- Fixed end of a leaf-spring guide that moves a glass fibre in steps of 0.1 µm.
- Datum: seat on the optical block z = 0. Leaves bend freely from x = 0 to x = 14, and y = 0 is midway between them (mm).
- Optical block: M2 threads at x = -13, y = -7 and 10. Two 2 mm dowels stand 3 proud at x = -13, y = -2.5 and 5.5.
- Two parallel leaves, 0.15 thick and 11 wide (z = 1 to 12), inner faces 10 apart. Each is held by M2 screws at x = -3, z = 3.25 and 9.75.
- Moving stand: near face at x = 14, with a 3 mm hole 2.5 deep at y = 0, z = 6.5. The drive pushes it along y at x = 25, z = 6.5.
- Motion ±0.5 along y, needing 2.6 N at the ends. The anchor must stop it there, even with a stalled drive.
- 5,000 a year, two per product.

The leaves guide straight only if their clamping faces are parallel. Both faces belong to one extruded section of 6063-T6, sawn 16 mm long, so no set-up can tilt one against the other. Only the seat is milled afterwards.

The foot is 10.5 x 23 mm and takes two through screws and two reamed dowel holes. From it a 10 mm neck carries the leaves, with M2 threads right through, so each hole serves the screws of both leaves.

The stop is in the same piece. A tongue 7 mm thick runs on between the leaves, 1.5 mm clear of each, and ends 0.6 mm short of the stand. A 2 mm pin pressed 5.4 mm into its end reaches into the stand's 3 mm hole, which allows exactly 0.5 mm either way. A stalled drive then bends the thin leaves no further, but it still loads them. It pushes about 10 mm beyond the pin, and the leaves, 10 mm apart, take that couple: one is pulled and the other pressed with about the drive's full force. A pressed leaf buckles at about 120 N, so the drive must stall well below that.

The part in CadQuery (millimetres):

```python
"""Flexure anchor. The brief's datum (0, 0, 0) lies at (-25, -26, 6) here; the axes run the same way."""

import cadquery as cq

LENS_BLOCK = 12
DOWEL = (2, 6)
FLEXURE_Y, FLEXURE_GAP, FLEXURE_Z = -26, 10, 12.5
LEAF_FREE = (-25, -11)
LEAF_SCREWS = [(x, FLEXURE_Z + z) for x in (LEAF_FREE[0] - 3, LEAF_FREE[1] + 3) for z in (-3.25, 3.25)]
ANCHOR, ANCHOR_SCREWS, ANCHOR_DOWELS = 16, [(-38, y) for y in (-33, -16)], [(-38, y) for y in (-28.5, -20.5)]
STOP_TONGUE, STOP_PIN, STOP_SEAT = LEAF_FREE[1] - 0.6, (2, 8), 5.4
DOWEL_GRIP = 0.02


def reamed(plane, d, depth):
    """A cutter for a reamed hole along the plane's y axis, with the drill point at its end."""
    pilot = round(d - 0.2, 1) / 2
    profile = [(0, 0), (d / 2, 0), (d / 2, depth), (pilot, depth), (0, depth + 0.6 * pilot)]
    return cq.Workplane(plane).polyline(profile).close().revolve(360, (0, 0, 0), (0, 1, 0))


FLEXURE_LOW, FLEXURE_HIGH = FLEXURE_Y - FLEXURE_GAP / 2, FLEXURE_Y + FLEXURE_GAP / 2
# x, y and corner radius
ANCHOR_SECTION = [(-42.5, -36, 1), (-32, -36, 1), (-32, FLEXURE_LOW, 0.5), (LEAF_FREE[0], FLEXURE_LOW, 0.4), (LEAF_FREE[0], FLEXURE_LOW + 1.5, 0.5),
                  (STOP_TONGUE, FLEXURE_LOW + 1.5, 0.5), (STOP_TONGUE, FLEXURE_HIGH - 1.5, 0.5), (LEAF_FREE[0], FLEXURE_HIGH - 1.5, 0.5),
                  (LEAF_FREE[0], FLEXURE_HIGH, 0.4), (-32, FLEXURE_HIGH, 0.5), (-32, -13, 1), (-42.5, -13, 1)]

base = cq.Workplane("XY", origin=(0, 0, LENS_BLOCK / 2))
anchor = base.polyline([(x, y) for x, y, _ in ANCHOR_SECTION]).close().extrude(ANCHOR)
for x, y, radius in ANCHOR_SECTION:
    corner = cq.selectors.NearestToPointSelector((x, y, LENS_BLOCK / 2 + ANCHOR / 2))
    anchor = anchor.edges(corner).fillet(radius)

# Tapped holes for the leaf screws and clearance holes for the anchor screws, all through
leaf_holes = (
    cq.Workplane("XZ", origin=(0, FLEXURE_HIGH, 0))
    .pushPoints(LEAF_SCREWS[:2])
    .circle(2 / 2)
    .extrude(FLEXURE_GAP + 1)
)
screw_holes = base.pushPoints(ANCHOR_SCREWS).circle(2.2 / 2).extrude(ANCHOR + 0.5)
anchor = anchor.cut(leaf_holes).cut(screw_holes)

# Dowel holes from below
for x, y in ANCHOR_DOWELS:
    plane = cq.Plane(origin=(x, y, LENS_BLOCK / 2), xDir=(1, 0, 0), normal=(0, -1, 0))
    anchor = anchor.cut(reamed(plane, DOWEL[0] + 0.03, DOWEL[1] / 2 + 0.5))

# Seat of the stop pin in the end of the tongue
plane = cq.Plane(origin=(STOP_TONGUE, FLEXURE_Y, FLEXURE_Z), xDir=(0, 1, 0), normal=(0, 0, 1))
anchor = anchor.cut(reamed(plane, STOP_PIN[0] - DOWEL_GRIP, STOP_SEAT))

result = anchor
```
